People push clay by hand into a hopper on a robot arm, and this chute leads it from a level mouth to the hopper's side. Heights count from the mouth's plane and distances from the hopper's upright axis: the mouth's middle lies at 133 mm and carries a welded ring 95 × 90 mm, and the hopper is a tube 114.3 mm across with an inlet 80 mm wide and 52 high, whose middle is 48 mm down and whose upper and lower edges fall 10 mm toward the sides. A screw with a stirrer turns in the hopper, within a hand's reach through the chute. So a grid with 8 mm slots lies on the ring, and a sensor stops the screw as soon as the grid is swung aside to let clay in; the chute must not be used without them. Expect 50 N from a hand at the mouth, wet clay and daily washing, and 60 pieces a year.

A straight piece of stainless box tube, 90 × 50 × 1.5 mm, makes the whole chute with two cuts and no folding. It slopes at 32°, which joins the middle of the mouth to the middle of the inlet: 48 mm of drop over 76 mm.

Cutting its upper end level stretches the 50 mm height to 50 / sin 32° = 94 mm. That gives a mouth of 94 × 90 mm, wide enough for a handful and matched to the ring, from a tube that stays slim at the hopper. The lower end is milled to the hopper's 114.3 mm diameter, so it sits on the wall without gaps and can be welded all round. Inside it is 87 mm wide and covers the inlet. The hand's 50 N at the mouth's outer edge, 123 mm from the hopper's wall, makes about 6 N m, which does not trouble the section.

The part in FreeCAD (millimetres):

```python
"""Chute, drawn along its tube: the origin is the mouth's middle, x runs up the slope and y across, so the level mouth looks tilted.

The heights in CHUTE_MOUTH and CONE_FOOT count from a plane 20 above the mouth.
"""

import math
import FreeCAD as App
import Part
from FreeCAD import Vector

HOPPER_D = 114.3
CONE_FOOT = -198
CHUTE = (90, 50, 1.5)
CHUTE_SLOPE = 32
CHUTE_MOUTH = (133, -20)
CHUTE_START = 33
CHUTE_AXIS = App.Placement(Vector(CHUTE_MOUTH[0], 0, CHUTE_MOUTH[1]), App.Rotation(Vector(0, 1, 0), -CHUTE_SLOPE))  # x up the chute, from its mouth
CHUTE_L = (CHUTE_MOUTH[0] - CHUTE_START) / math.cos(math.radians(CHUTE_SLOPE))


def rounded_bar(x, w, h, r, length):
    """A bar along x, centred on the x axis, with its long edges rounded."""
    bar = Part.makeBox(length, w, h, Vector(x, -w / 2, -h / 2))
    return bar.makeFillet(r, [e for e in bar.Edges if e.BoundBox.XLength > length / 2])


def box_tube(x, w, h, wall, r, length):
    outside = rounded_bar(x, w, h, r, length)
    inside = rounded_bar(x, w - 2 * wall, h - 2 * wall, r - wall, length)
    return outside.cut(inside)


chute = box_tube(-CHUTE_L - 40, *CHUTE, 3, CHUTE_L + 100)

# the level mouth: everything above it goes
above = Part.makeBox(400, 200, 200, Vector(-200, -100, 0))
chute = chute.cut(above.rotated(Vector(0, 0, 0), Vector(0, 1, 0), CHUTE_SLOPE))

# the hopper's wall, its seam turned away from the chute
hopper = Part.makeCylinder(HOPPER_D / 2, -CONE_FOOT, Vector(0, 0, CONE_FOOT))
hopper = hopper.rotated(Vector(0, 0, 0), Vector(0, 0, 1), 180)
chute = chute.cut(hopper.transformed(CHUTE_AXIS.inverse().toMatrix()))

result = chute.removeSplitter()
Part.show(result)
```
